The nose of a robot's thin plastic hood rests on a foam gasket and must be drawn down onto it with no screw showing on top, against a lift of up to 100 N from a hand or the wind. This part links the hood to the floor: from an M4 screw that rises through the floor plate, the hood's inner face is about 160 mm straight above, curved, and sloping down to the front by roughly 13°. A steering housing begins 21 mm behind the screw's axis and is 50 mm high, the hood comes off for service with the part attached, and one robot takes one on this side, 80 a year.

The hood is too thin to hold a thread, so I bond a column under it and pull the column down from below. Printed PA12 can copy the hood's curved inner face exactly; a sheet bracket would touch it only in places.

A pad 44 mm square and 4 mm thick lies against the hood with a 0.2 mm glue gap. Even with 100 N on it, the glue sees only about 0.05 MPa.

The column is 26 × 24 mm, which leaves 9 mm to the steering housing. It is a channel with 4 mm walls, open to the front, so it is light and loose powder falls out.

Its foot is 7 mm thick, with a 5.6 mm bore 6 mm deep for a brass M4 insert. Common M4 heat-set inserts want a hole of about that size; a 5 mm bore would be about 0.6 mm too tight, and the insert would not seat properly. If the chosen insert's data sheet gives another size, the bore must follow it before the part is printed. A 10 mm way runs down through pad and column above the bore, so that the hot tool can reach the insert from the top before the part is bonded in.

The part in FreeCAD (millimetres):

```python
"""Right stay, drawn as the left one and mirrored.

The origin lies on the ground under the robot's middle, with z up and the front toward -y.
The screw's axis is at x = -194, y = -259, and the top of the floor plate at z = 302.
"""

import math
import FreeCAD as App
import Part
from FreeCAD import Vector

FLOOR_Z = 302
WALL, GLUE = 3, 0.2
HOOD = [(-349, 253, 404, 441, 22, 1), (-277, 259.5, 418, 458, 25, 6), (-205, 262.8, 433, 475, 27, 11), (-133, 263.5, 444, 488, 29, 12), (-61, 263.2, 452, 497, 30, 8),
        (11, 263, 455, 501, 30, 3), (83, 263, 456, 502, 30, 0.5), (155, 263, 456, 502, 30, 0)]  # y, half width inside, seam, roof, shoulder, crown
BEAD = 3
BEAD_H = 5
HOOD_DRAFT = 3
DECK_Z = 526
HOOD_STAY, STAY_PAD, STAY_W, STAY_T = (194, -259), 44, 24, 4  # the nose of the hood is drawn down from under the floor
FOOT_T = 7
CLEAR = {3: 3.4, 4: 4.5, 5: 5.5, 6: 6.6}
X, Z = Vector(1, 0, 0), Vector(0, 0, 1)


def block(x0, x1, y0, y1, z0, z1):
    return Part.makeBox(x1 - x0, y1 - y0, z1 - z0, Vector(x0, y0, z0))


def hood_section(y, half, seam, roof, shoulder, crown, inset):
    """Across the hood: bead, drafted side, shoulder, crowned roof."""
    lean, foot, top = math.tan(math.radians(HOOD_DRAFT)), seam - 60, roof - inset
    side = [(half + (seam - foot) * lean, foot), (half - BEAD_H * lean, seam + BEAD_H), (half - BEAD, seam + 2 * BEAD_H), (half - BEAD - 2, roof)]
    side = [Vector(x + WALL - inset, y, z - inset * k) for (x, z), k in zip(side, (0, 0.25, 0.25, 1))]

    # Shoulder arc between the side and the roof
    corner, radius = side[3], shoulder - inset
    down, inward = (side[2] - corner).normalize(), -X
    angle = down.getAngle(inward) / 2
    reach = radius / math.tan(angle)
    middle = corner + (down + inward).normalize() * (radius / math.sin(angle) - radius)
    right = side[:3] + [corner + down * reach, middle, corner + inward * reach]
    left = [Vector(-p.x, p.y, p.z) for p in right]

    arch = Part.BSplineCurve()
    arch.interpolate(Points=[right[5], Vector(0, y, top + crown), left[5]], InitialTangent=-X, FinalTangent=-X)
    curves = [
        Part.LineSegment(left[0], right[0]),
        Part.LineSegment(right[0], right[1]),
        Part.LineSegment(right[1], right[2]),
        Part.LineSegment(right[2], right[3]),
        Part.Arc(right[3], right[4], right[5]),
        arch,
        Part.Arc(left[5], left[4], left[3]),
        Part.LineSegment(left[3], left[2]),
        Part.LineSegment(left[2], left[1]),
        Part.LineSegment(left[1], left[0]),
    ]
    return Part.Wire([c.toShape() for c in curves])


def hood_body(inset):
    return Part.makeLoft([hood_section(*row, inset) for row in HOOD], True, False, False, 8)


def hood_stay():
    """Bonded under the hood's nose; its foot is screwed to the floor from below."""
    (x, y), half = HOOD_STAY, STAY_W / 2
    hood = hood_body(WALL + GLUE)
    p = block(x - STAY_PAD / 2, x + STAY_PAD / 2, y - STAY_PAD / 2, y + STAY_PAD / 2, HOOD[0][2], DECK_Z)
    p = p.cut(hood.translated(Vector(0, 0, -STAY_T)))
    p = p.fuse(block(x - half - 1, x + half + 1, y - half, y + half, HOOD[0][2], DECK_Z)).removeSplitter()
    p = p.common(hood)
    p = p.fuse(block(x - half - 1, x + half + 1, y - half, y + half, FLOOR_Z, HOOD[1][2])).removeSplitter()
    p = p.cut(block(x - half + STAY_T - 1, x + half - STAY_T + 1, y - half, y + half - STAY_T, FLOOR_Z + FOOT_T, HOOD[1][3] - 14))
    # M4 heat-set insert
    p = p.cut(Part.makeCylinder(CLEAR[4] / 2, FOOT_T, Vector(x, y, FLOOR_Z), Z))
    p = p.cut(Part.makeCylinder(2.8, 6, Vector(x, y, FLOOR_Z + FOOT_T - 6), Z))
    p = p.cut(Part.makeCylinder(5, 200, Vector(x, y, FLOOR_Z + 2 * FOOT_T), Z))  # way for the tool that melts it in
    return p.removeSplitter()


result = hood_stay().mirror(Vector(0, 0, 0), X)
Part.show(result)
```
